- Job: hold a robot's main cable bundle exactly on the column's axis, above the point where it leaves the hollow waist.
- The bundle is about 18 mm thick, and near 20 with the wrap of rubber tape that keeps it off the steel under its tie. It is tied 170 mm above the turret's top face. Below that, the cables must hang free and twist as the column turns.
- The turret gives two M6 threads in its top face, 58 mm from the axis, at 12 mm to one side and 10 mm to the other.
- The cables come up through a fixed pipe of 42 mm bore; its edge bush is 47 mm across and level with the top face. The turret's own hole there is 56 mm. Nothing may rub on the bush or narrow the way.
- Allow 50 N of sideways pull at the tie.
- Indoors, 100 a year.

The tie point hangs over an open hole, so the bracket has to stand beside the hole and lean in. One strip of 3 mm S235, laser cut and bent once, does this.

Its foot takes the two M6 screws and ends 30 mm from the axis, outside the 56 mm hole. The bend is 85°, so the 174 mm upright leans 5° toward the axis. Its face starts 24 mm out, clear of the bush, and is about 10 mm from the axis at tie height. The bundle can then lie against it and still be centred.

The upright tapers from 42 mm at the bend to 20 at the tip, following the bending moment. With 50 N at the tie, the root sees 50 × 165 / (42 × 3²/6) = 131 MPa, below S235's 235. The strip is zinc plated.

The part in build123d (millimetres):

```python
"""Waist bracket."""

import math
from typing import NamedTuple
from build123d import *

class Holes(NamedTuple):
    """Like holes in one face. way: out of the face; at: its level; points: on the two other axes, in the order x, y, z."""
    way: str
    at: float
    points: list
    d: float
    depth: float
    kind: str = "through"  # or blind, reamed, reamed to its floor, tapped, tapped through
    sink: tuple = ()  # counterbore: diameter, depth
    passage: float = 0  # how far the tap's drill goes, where it makes a way for grease or must stop short of one


class Panel(NamedTuple):
    """A flat face of a sheet piece. holes: (x, y, d) or outlines; flanges: (point on its edge, heading, angle, Panel), whose y runs outward."""
    corners: list
    holes: list = ()
    flanges: list = ()


class Sheet(NamedTuple):
    t: float  # also the bends' inner radius
    panel: Panel
    taps: tuple = ()


def rect(u0, u1, v0, v1, r=0):
    return [(u0, v0, r), (u1, v0, r), (u1, v1, r), (u0, v1, r)]


def rounds(points, d):
    return [(*p, d) for p in points]


PITCH = {3: 0.5, 4: 0.7, 5: 0.8, 6: 1, 8: 1.25, 10: 1.5, 12: 1.75, 16: 2, 32: 1.5}
CLEAR = {3: 3.4, 4: 4.5, 5: 5.5, 6: 6.6, 8: 9, 10: 11, 12: 13.5, 16: 18}
TABLE_TOP = 320
WAIST_TIE = 490
WAIST_BRACKET_TAPS = Holes("+Z", TABLE_TOP, [(-12, 58), (10, 58)], 6, 13, "tapped")
WAIST_BRACKET = Sheet(3, Panel([(-22, 30), (20, 30), (20, 68, 3), (-22, 68, 3)], rounds(WAIST_BRACKET_TAPS.points, CLEAR[6]),
                               [((0, 30), 270, 85, Panel([(-20, 0), (22, 0), (10, WAIST_TIE - TABLE_TOP + 4, 3), (-10, WAIST_TIE - TABLE_TOP + 4, 3)]))]))
SKETCH_PLANE = {"X": Plane.YZ, "Y": Plane.XZ, "Z": Plane.XY}


def spot(axis, level, point=(0, 0)):
    place = list(point[:2])
    place.insert("XYZ".index(axis[-1]), level)
    return Vector(*place)


def outward(way):
    return spot(way, -1 if way[0] == "-" else 1)


def outline(corners):
    """A face from corners (u, v) or (u, v, radius)."""
    if isinstance(corners, Face):
        return corners
    turns = []
    for before, corner, after in zip(corners[-1:] + corners[:-1], corners, corners[1:] + corners[:1]):
        here, r = Vector(*corner[:2]), corner[2] if len(corner) > 2 else 0
        a, b = (Vector(*before[:2]) - here).normalized(), (Vector(*after[:2]) - here).normalized()
        half = math.radians(a.get_angle(b)) / 2
        turns.append([here + a * (r / math.tan(half)), here + (a + b).normalized() * (r / math.sin(half) - r), here + b * (r / math.tan(half))] if r else [here])
    return joined(turns)


def joined(turns):
    edges = []
    for turn, following in zip(turns, turns[1:] + turns[:1]):
        if len(turn) == 3:
            edges.append(Edge.make_three_point_arc(*turn))
        if (following[0] - turn[-1]).length > 1e-6:
            edges.append(Edge.make_line(turn[-1], following[0]))
    return Face(Wire(edges))


def sketched(axis, level, shape):
    return Pos(spot(axis, level)) * (SKETCH_PLANE[axis] * outline(shape))


def drill(*patterns):
    for h in patterns:
        steps = [(h.d, h.depth), *([h.sink] if h.sink else [])]
        if h.kind == "tapped":
            steps.append((h.d - PITCH[h.d], h.passage or h.depth + 2 * PITCH[h.d]))
        if h.kind == "reamed":
            steps.append((h.d - 0.2, h.depth + 1))
        for d, depth in (step for step in steps if step[1]):
            add([Solid.make_cylinder(d / 2, depth, Plane(spot(h.way, h.at, p), z_dir=-outward(h.way))) for p in h.points], mode=Mode.SUBTRACT)
        for p in h.points * bool(h.passage):  # the drill's point
            add(Solid.make_cone(d / 2, 0, 0.3 * d, Plane(spot(h.way, h.at, p) - outward(h.way) * h.passage, z_dir=-outward(h.way))), mode=Mode.SUBTRACT)


def fold(panel, t, place):
    add(place * Solid.extrude(outline(panel.corners), (0, 0, t)))
    for at, way, angle, flange in panel.flanges:
        edge, height = place * Pos(*at) * Rot(0, 0, way - 90), 2 * t if angle > 0 else -t
        root = [c[0] for c in flange.corners if c[1] == 0]
        add(edge * Solid.revolve(sketched("Y", 0, rect(min(root), max(root), 0, t)), abs(angle), Axis((0, 0, height), (angle, 0, 0))))
        fold(flange, t, edge * Pos(0, 0, height) * Rot(angle, 0, 0) * Pos(0, 0, -height))
    if panel.holes:
        add([place * (Solid.extrude(outline(h), (0, 0, t)) if isinstance(h, list) else Pos(*h[:2]) * Solid.make_cylinder(h[2] / 2, t)) for h in panel.holes], mode=Mode.SUBTRACT)


sheet = WAIST_BRACKET

with BuildPart() as piece:
    fold(sheet.panel, sheet.t, Location())
    drill(*sheet.taps)

result = piece.part
```
